- Locates one end of a deep-well microplate under a robot's needle; two face each other at each plate. 200 a year.
- Datum: the plate's middle, on the shelf's surface.
- Microplate: polypropylene, 85.48 (x) by 127.76 (y), corner radius 3. It is set down and lifted by hand.
- Shelf: M3 threads at x = ±32, y = 70.65.
- Wells are 8 mm square and the needle is 2.5 mm thick; allow 0.5 mm of play to either side at most.
- Room: up to y = 78, where the rack's wall stands; 98 wide in x. Fingers need the plate's long sides free.
- Solvent drips are usual.

A plate set down by hand arrives a millimetre or two off, yet has to end within half a millimetre. So the pocket has two zones. Its lowest 1.5 mm is upright and leaves about 0.26 mm at each side; above that the walls open by 2 mm at 30 degrees from vertical and guide the plate in.

The nest is a U, 95 mm wide and 5 mm high. An 11 mm bar lies across the plate's end, and two 15 mm arms hold its corners. Most of the long sides stays free for fingers.

Two countersunk M3 screws go through the bar, with about 1 mm left between head and lead-in. Acetal lets the plate slide down the ramps and bears the solvents. It is milled, in one setting from above.

The model, in build123d:

```python
"""Plate nest. Takes one end of a microplate; the origin lies under the plate's middle."""

import math
from build123d import *

UNF10, UNF14 = 4.83, 6.35  # 10-32 high-pressure port, 1/4-28 low-pressure port
PITCH = {3: 0.5, 4: 0.7, 5: 0.8, 6: 1, 8: 1.25, 10: 1.5, UNF10: 0.794, UNF14: 0.907}
CONE_D = (3.2, 2)
CLEAR = {3: 3.4, 4: 4.5, 5: 5.5, 6: 6.6, 8: 9}
LEAD_IN = 0.4
RAMP = math.tan(math.radians(30))  # of the lead-in for a plate set down by hand


def grid(first, second):
    return [(a, b) for a in first for b in second]


def about(middle, size):
    return middle - size / 2, middle + size / 2


RACK_W = 95
NEST, NEST_H, NEST_BAR, NEST_ARM, NEST_R, NEST_LEAD = (86, 128.3), 5, 11, 15, 3, 2  # each plate lies between two nests
NEST_SCREWS = grid(about(0, 64), [NEST[1] / 2 + 6.5])
ADD, CUT = Mode.ADD, Mode.SUBTRACT
WAY = {"x": Vector(1, 0, 0), "y": Vector(0, 1, 0), "z": Vector(0, 0, 1)}
MIDDLE = [(0, 0)]


def spot(axis, level, at=(0, 0)):
    """The point at that level of an axis; at: its two other coordinates, in the order x, y, z."""
    return Vector(*{"x": (level, *at), "y": (at[0], level, at[1]), "z": (*at, level)}[axis])


def across(axis, level):
    return {"x": Plane.YZ, "y": Plane.XZ, "z": Plane.XY}[axis].offset(-level if axis == "y" else level)


def prism(axis, span, corners, mode=ADD):
    """Extrudes an outline of corners (a, b) or (a, b, radius)."""
    with BuildSketch(across(axis, span[0])) as outline:
        Polygon(*[c[:2] for c in corners], align=None)
        for c in corners:
            if len(c) > 2 and c[2]:
                fillet(outline.vertices().sort_by_distance((*c[:2], 0))[0], c[2])
    extrude(outline.sketch, span[1] - span[0], WAY[axis], mode=mode)


def block(x, y, z, r=0, axis="z", mode=ADD):
    """A block between two sizes on each axis; r rounds the edges along one of them."""
    span, a, b = {"x": (x, y, z), "y": (y, x, z), "z": (z, x, y)}[axis]
    prism(axis, span, [(a[0], b[0], r), (a[1], b[0], r), (a[1], b[1], r), (a[0], b[1], r)], mode)


def hole(axis, d, span, spots=MIDDLE, kind="through", pitch=None, frame=Location()):
    """Holes from the first level to the second. kind: through, point (blind, as drilled), flat (counterbore), sink (countersunk for a screw of size d),
    tap (blind), tap flat (a port with a flat floor), tap through, fit (a blind H7 seat), fit through, cone (a steel ferrule's seat),
    ream (a blind sealing bore), flare (a pointed seat or lead-in) or fine (a passage drilled on from a floor)."""
    depth, p = abs(span[1] - span[0]), pitch or PITCH.get(d, 0)
    core = round(d - p, 1)
    side = {"through": lambda: [(d, 0), (d, depth), (0, depth)],
            "flat": lambda: [(d, 0), (d, depth), (0, depth)],
            "ream": lambda: [(d, 0), (d, depth), (0, depth)],
            "point": lambda: [(d, 0), (d, depth), (0, depth + 0.18 * d)],
            "fine": lambda: [(d, 0), (d, depth), (0, depth + 0.18 * d)],
            "cone": lambda: [(d, 0), (CONE_D[1], depth), (0, depth)],
            "flare": lambda: [(d, 0), (0, depth)],
            "sink": lambda: [(2.24 * d + 0.1, 0), (CLEAR[d], (2.24 * d + 0.1 - CLEAR[d]) / 2), (CLEAR[d], depth), (0, depth)],
            "tap": lambda: [(d, 0), (d, depth), (core, depth), (core, depth + 3 * p), (0, depth + 3 * p + 0.18 * core)],
            "tap flat": lambda: [(d, 0), (d, depth), (core, depth), (core, depth + 2 * p), (0, depth + 2 * p)],
            "tap through": lambda: [(d, 0), (d, depth), (0, depth)],
            "fit": lambda: [(d + 2 * LEAD_IN, 0), (d, LEAD_IN), (d, depth), (0, depth)],
            "fit through": lambda: [(d + 2 * LEAD_IN, 0), (d, LEAD_IN), (d, depth), (0, depth)]}[kind]()
    cutter = Solid.revolve(Face(Wire.make_polygon([(0, 0, 0), *[(dia / 2, 0, z) for dia, z in side]])), 360, Axis.Z)
    way = WAY[axis] * math.copysign(1, span[1] - span[0])
    add([frame * Plane(spot(axis, span[0], s), z_dir=way).location * cutter for s in spots], mode=CUT)


w, l = NEST
with BuildPart() as nest:
    block(about(0, RACK_W), (l / 2 - NEST_ARM, l / 2 + NEST_BAR), (0, NEST_H))
    block(about(0, w), about(0, l), (0, NEST_H), NEST_R, mode=CUT)
    for z, more in ((NEST_H - NEST_LEAD / RAMP, 0), (NEST_H, NEST_LEAD)):
        with BuildSketch(Plane.XY.offset(z)):
            RectangleRounded(w + 2 * more, l + 2 * more, NEST_R + more)
    loft(ruled=True, mode=CUT)
    hole("z", 3, (NEST_H, 0), NEST_SCREWS, "sink")

result = nest.part
```
